A robot's owner wants to read the travel of each 65 mm wheel in steps of 12 mm or finer, with a light barrier 5.5 mm wide and a 3 mm gap that reaches down through a 6 mm wide window in a plate. The part that it reads is pushed by hand onto the inner end of the wheel's shaft, 5.4 mm across with flats 3.7 mm apart over the last 8 mm, beyond a shoulder; from there its round sides taper to 5.25 mm across at the tip. Measured from that shoulder, the middle of the window is 6.2 mm along the shaft; the plate lies from 11.6 to 14.6 mm above the shaft's axis, and the part must not rise above it. It turns at up to 106 rpm indoors, and 20,000 are needed a year.

A 65 mm wheel rolls 204 mm in a turn, so steps of 12 mm need at least 18 slots. The disc has 20, which gives 10.2 mm. Each slot is 1.7 mm wide and 3.5 mm deep, and at mid-depth the teeth between are as wide, so light and dark last equally long.

At 25 mm across, the disc rises 0.9 mm into the plate's window, where the barrier can reach it. It is 2 mm thick and leaves 0.5 mm on each side in the barrier's gap.

Disc and hub are one ABS moulding. The hub stops on the shaft's shoulder and is 7.2 mm long overall, which puts the disc in the middle of the window without adjustment.

The socket is 0.1 mm larger than the shaft. Four small ribs on its flats leave 3.6 mm for the 3.7 mm shaft and are crushed as it goes on, so it grips without a tight bore. The gate's pip lies in a dimple on the flat face.

The part in CadQuery (millimetres):

```python
"""Encoder disc. Its hub stops on the shaft's shoulder, which sets the disc in the middle of the plate's window.
z runs from the disc's flat face to the hub's mouth, which meets the shoulder at 7.2."""

import cadquery as cq

DISC_Y = 6  # middle of the window, from the robot's centre line
MOTOR_Y = 22.2  # the motor's axis, from the same line
SHAFT_D, SHAFT_AF, FLAT_LEN = 5.4, 3.7, 8  # TT gearmotor shaft
INNER_END = -18  # the shaft's tip, from the motor's axis
SHAFT_TAPER = 0.15
SOCKET_PLAY = 0.1  # the socket slips over the shaft, and only its ribs grip it
CRUSH, CRUSH_R, CRUSH_X = 0.1, 0.3, 1  # those ribs: grip across them, radius, place on the flats
GATE_D, GATE_R, DIMPLE = 0.8, 5, (2, 0.4)  # pin gate on the disc's flat face, and the dimple that it breaks off in
DISC_D, DISC_T, DISC_SLOTS, DISC_SLOT, DISC_HUB_D = 25, 2, 20, (3.5, 1.7), 8
DISC_Z = DISC_Y - DISC_T / 2 - MOTOR_Y
DISC_LEN = INNER_END + FLAT_LEN - DISC_Z


def shaft_socket(mouth, way, depth):
    """The room for the TT gearmotor's shaft, with a lead-in at mouth; way points into it. Its round sides follow the shaft's draft."""
    r, flat, lead = (SHAFT_D + SOCKET_PLAY) / 2, (SHAFT_AF + SOCKET_PLAY) / 2, 0.3
    profile = [(u, mouth + way * z) for u, z in ((0, 0), (r + lead, 0), (r, 0.5), (r - SHAFT_TAPER / 2, depth), (0, depth))]
    side = [(u, mouth + way * z) for u, z in ((flat + lead, 0), (flat, 0.5), (flat, depth))]
    flats = (
        cq.Workplane("YZ")
        .polyline(side + [(-u, z) for u, z in reversed(side)])
        .close()
        .extrude(SHAFT_D, both=True)
    )
    return cq.Workplane("XZ").polyline(profile).close().revolve(360, (0, 0), (0, 1)).intersect(flats)


def crush_ribs(mouth, way, depth):
    """Four ribs on the flats of a socket that opens at mouth, pointed toward it; the shaft flattens them."""
    profile = [(r, mouth + way * z) for r, z in ((0, 0.5), (CRUSH_R - 0.15, 0.5), (CRUSH_R, 1.5), (CRUSH_R, depth), (0, depth))]
    rib = cq.Workplane("XZ").polyline(profile).close().revolve(360, (0, 0), (0, 1)).val()
    return (
        cq.Workplane("XY")
        .rarray(2 * CRUSH_X, SHAFT_AF - CRUSH + 2 * CRUSH_R, 2, 2)
        .eachpoint(lambda loc: rib.moved(loc))
    )


def gate_dimple(face):
    """A dimple in the underside of a web, round the pip that the pin gate leaves below the face."""
    r, deep = DIMPLE[0] / 2, DIMPLE[1]
    pip = cq.Workplane("XY", origin=(GATE_R, 0, face + deep)).circle(GATE_D / 2).extrude(-(deep - 0.1))
    dimple = cq.Solid.makeCone(r + deep / 2, r, deep, pnt=cq.Vector(GATE_R, 0, face))
    return cq.Workplane(obj=dimple).cut(pip)


depth, width = DISC_SLOT
slots = (
    cq.Workplane("XY")
    .polarArray(DISC_D / 2, 180 / DISC_SLOTS, 360, DISC_SLOTS)
    .rect(2 * depth, width)
    .extrude(DISC_T)
    .edges("|Z")
    .fillet(0.5)
)
hub = cq.Workplane(obj=cq.Solid.makeCone(DISC_HUB_D / 2 + 0.15, DISC_HUB_D / 2, DISC_LEN))

result = (
    cq.Workplane("XY")
    .circle(DISC_D / 2)
    .extrude(DISC_T)
    .cut(slots)
    .union(hub)
    .cut(shaft_socket(DISC_LEN, -1, DISC_LEN))
    .union(crush_ribs(DISC_LEN, -1, DISC_LEN))
    .cut(gate_dimple(0))
)
```
